Pins are needed to guide the sprung upper blocks of a bag sealer, two to a block. A pin stands in the block, slides through a fixed holder and lets the block rise 3 mm, no more. The hotter block weighs 4 N and reaches 250 °C.

Heights are from the block's top face, in its working position:

- Below 0: M4 thread in the block, 7 mm deep.
- 0 to 3 mm: ceramic washer, 6.2 mm bore.
- 3 to 11.7 mm: spring, 6.8 mm inside, about 5 N.
- 11.7 to 14.2 mm: holder, with a 4.2 mm hole. The hotter block grows 0.3 mm between its pins, so one of them has a slot instead, 4.4 mm wide and 5.6 mm long.
- Above it: an M4 nut, 3.2 mm high, that sets the block's gap; a lifting tab, 1.5 mm thick; and a thin M4 nut, 2.2 mm high.

A moving band passes 25 mm above the block's top face and mustn't be touched, even with the block raised. Plan for 3200 a year in a damp room.

The pin is turned from stainless 303. It stands in a hot block, where plating would suffer, and carries less heat up to the holder than carbon steel would.

Its middle is 6 mm in diameter and 8.7 mm long. That centres washer and spring, and it is also the stop: neither the holder's 4.2 mm hole nor its 4.4 mm wide slot lets it through, so the block rises 11.7 - 8.7 = 3 mm.

Above this shoulder the pin is M4 for 12.8 mm and ends 21.5 mm over the block. Holder, nuts and tab reach 21.1 mm, so the top nut has its full thread. With the block raised 3 mm the tip stands at 24.5 mm, still 0.5 mm below the band.

The lower end is 5 mm long, with 3.8 mm of M4 thread. A 3 mm neck between thread and shoulder lets the shoulder seat flat on the block. It is the weakest section, but 5 N of spring and 2 N of weight over 7 mm² make only 1 MPa.

The part in CadQuery (millimetres):

```python
"""Block guide."""

import cadquery as cq

BAND_T = 0.25
FILM_GAP = 0.1
BLOCK_Z = BAND_T + FILM_GAP / 2
BLOCK_H = 24
BLOCK_LIFT = 3
HOLDER_Z = 36
BLOCK_PIN_L = 21.5
PIN_ROOM = HOLDER_Z - BLOCK_Z - BLOCK_H

shoulder = PIN_ROOM - BLOCK_LIFT

result = (
    cq.Workplane("XY", origin=(0, 0, -5))
    .circle(4 / 2)
    .extrude(3.8)
    .faces(">Z")
    .workplane()
    .circle(3 / 2)
    .extrude(1.2)
    .faces(">Z")
    .workplane()
    .circle(6 / 2)
    .extrude(shoulder)
    .faces(">Z")
    .workplane()
    .circle(4 / 2)
    .extrude(BLOCK_PIN_L - shoulder)
    .faces("<Z or >Z")
    .edges()
    .chamfer(0.4)
)
```
